A breaker's U-shaped handle arm swings through 46° on two coaxial pivots, one in each side frame, for 5,000 operations, and this part is one such pivot. The frame is 1.52 mm thick with a 4.1 mm hole; the arm's leg, also 1.52 mm thick with a 5.1 mm bore, runs 0.18 mm inside the frame. A link passes 0.14 mm inside that leg and the toggle's knee pin crosses the pivot axis as the breaker switches, so nothing may stand out past the leg's inner face, while outside the frame a moulded wall leaves 1 mm. One main spring loads each pivot with up to 270 N; at two per breaker the need is 120,000 a year.

A single pin right through would be simpler, but the knee pin has to cross the axis, so each side gets its own short stud. Its 5 mm body is 1.7 mm long and ends flush with the leg's inner face, where the link passes.

A 4 mm tenon goes through the frame and is riveted over outside. The step leaves a shoulder 0.5 mm wide, which sits on the frame and sets how far the stud reaches in. The finished head is 5.6 mm across and 0.8 mm high, inside the 1 mm that the wall leaves.

The load acts in the middle of the leg, 0.94 mm from the frame's face. At the tenon's root that gives 270 × 0.94 / 6.28 mm³ = 40 MPa in bending and 270 / 12.6 = 21 MPa in shear. A cold-heading steel such as 23MnB4 carries this easily and is still soft enough to rivet. Heading suits 120,000 a year and wastes almost no wire. The stud is zinc plated.

The model, in OpenSCAD:

```openscad
// Handle stud.

$fn = 96;

THIN = 1.52;
PIN = 5;
TENON = 4;
ARM_HALF = 16.3;
FRAME_HALF = 18;

// A pin's end, from its shoulder through a plate to the riveted head.
function tenon(shoulder, grip = THIN, head = 0.8) =
    let (face = shoulder + grip)
    [
        [PIN / 2, shoulder],
        [TENON / 2, shoulder],
        [TENON / 2, face],
        [2.8, face],
        [2.8, face + head],
        [0, face + head]
    ];

profile = concat([[0, 0], [PIN / 2, 0]], tenon(FRAME_HALF - ARM_HALF));

rotate_extrude()
    polygon(profile);
```
